The hub joins two folding blades to a drone's motor. Heights count from the motor's seat, which is 32 mm across.

On the seat are four M3 threads on a 23 mm circle and a central 5.96 mm shaft, 18.3 mm high. The blades pivot 38 mm either side of it. Each root is 6 mm thick with an 8 mm eye. Washers, a shim and a disc spring, all bored 8.2 mm and up to 18 mm across, bring the stack to 9.3 mm.

Over the stacks lies a 2.5 mm strap, underside at 21.3 mm, with a 6 mm eye at each pivot. An M4 screw holds it down there.

At 4,300 rpm each blade pulls outward with 1.45 kN and lifts with 47 N. Forward flight bends the hub once a turn. Blades fold inward by hand. We need 240 a year.

The blade's pull acts about 16 mm above the seat, so it tries to bend the hub's ends down toward the motor. I let the strap share it. With the pivot held at the web and in the strap, the strap takes about two thirds.

The web is 5 mm thick and 20 mm wide, and widens to the 32 mm seat in the middle. On it stand 18 mm posts, which reach 12 mm above the seat and fill the space under the blade stacks. They also carry a folding blade over the M3 screw heads, which end at 8 mm.

Each post has a 2 mm fillet at its foot, because the bending repeats every turn and a sharp corner would start a crack.

The pivots are 7.95 mm, stepping to 5.94 mm tips that enter the strap's eyes, and are tapped M4 right through.

Pivots and posts are one piece with the web, milled from 7075. Pilot bore, blade seats and pivots are cut in one set-up, so the rotor runs true.

The model, in build123d:

```python
"""Rotor hub."""

import math
from build123d import *

BASE = (Align.CENTER, Align.CENTER, Align.MIN)
CLEAR = {2: 2.4, 2.5: 2.9, 3: 3.4, 4: 4.5, 5: 5.5, 6: 6.2, 8: 8.4}  # clearance holes


def polar(radius, angle):
    return radius * math.cos(math.radians(angle)), radius * math.sin(math.radians(angle))


SHEET_T = 2.5
HUB_SCREWS = [polar(11.5, 45 + 90 * k) for k in range(4)]  # four M3 on a 23 circle
SHAFT_PILOT_D = 6
SEAT_D = 32
HUB_T, HUB_W, HUB_POST_D, HUB_POST_H, PIVOT_R, PIVOT_D = 5, 20, 18, 12, 38, 8
HUB_FILLET = 2  # at the posts' feet, where forward flight bends the hub once a turn
BLADE_ROOT_T = 6
THRUST_T = 1
DISC_SET = 0.8
SHIM_T = 0.5  # picked from 0.3 to 0.7 to set the disc spring's height
BLADE_Z = HUB_POST_H + THRUST_T
SHIM_Z = BLADE_Z + BLADE_ROOT_T + THRUST_T
STRAP_Z = SHIM_Z + SHIM_T + DISC_SET
PIVOT_PIN_D = PIVOT_D - 0.05
STRAP_EYE, PIVOT_TOP = 6, STRAP_Z + SHEET_T - 0.3  # the pivots' tips stand in the strap, which takes most of the blades' pull
PIVOT_TIP_D = STRAP_EYE - 0.06


def circles(*groups, z=0):
    """Circles from groups of (diameter, places)."""
    with BuildSketch(Plane.XY.offset(z)) as holes:
        for d, places in groups:
            with Locations(*places):
                Circle(d / 2)
    return holes.sketch


PIVOTS = [(PIVOT_R, 0), (-PIVOT_R, 0)]


def hub_outline():
    with BuildSketch() as outline:
        SlotCenterToCenter(2 * PIVOT_R, HUB_W)
        Circle(SEAT_D / 2)
        fillet(outline.vertices().filter_by_position(Axis.X, -SEAT_D / 2, SEAT_D / 2), 8)
    return outline.sketch


with BuildPart() as hub:
    Cylinder(PIVOT_R + HUB_W, HUB_T, align=BASE)
    extrude(circles((HUB_POST_D, PIVOTS)), HUB_POST_H)
    fillet(hub.edges(Select.NEW).filter_by(GeomType.CIRCLE), HUB_FILLET)
    extrude(hub_outline(), HUB_POST_H, mode=Mode.INTERSECT)
    for d, foot, top in ((PIVOT_PIN_D, HUB_POST_H, STRAP_Z), (PIVOT_TIP_D, STRAP_Z, PIVOT_TOP)):
        extrude(circles((d, PIVOTS), z=foot), top - foot)
    chamfer(hub.edges().group_by(Axis.Z)[-1], 0.3)
    extrude(circles((SHAFT_PILOT_D, [(0, 0)]), (CLEAR[3], HUB_SCREWS), (4, PIVOTS)), PIVOT_TOP, mode=Mode.SUBTRACT)

result = hub.part
```
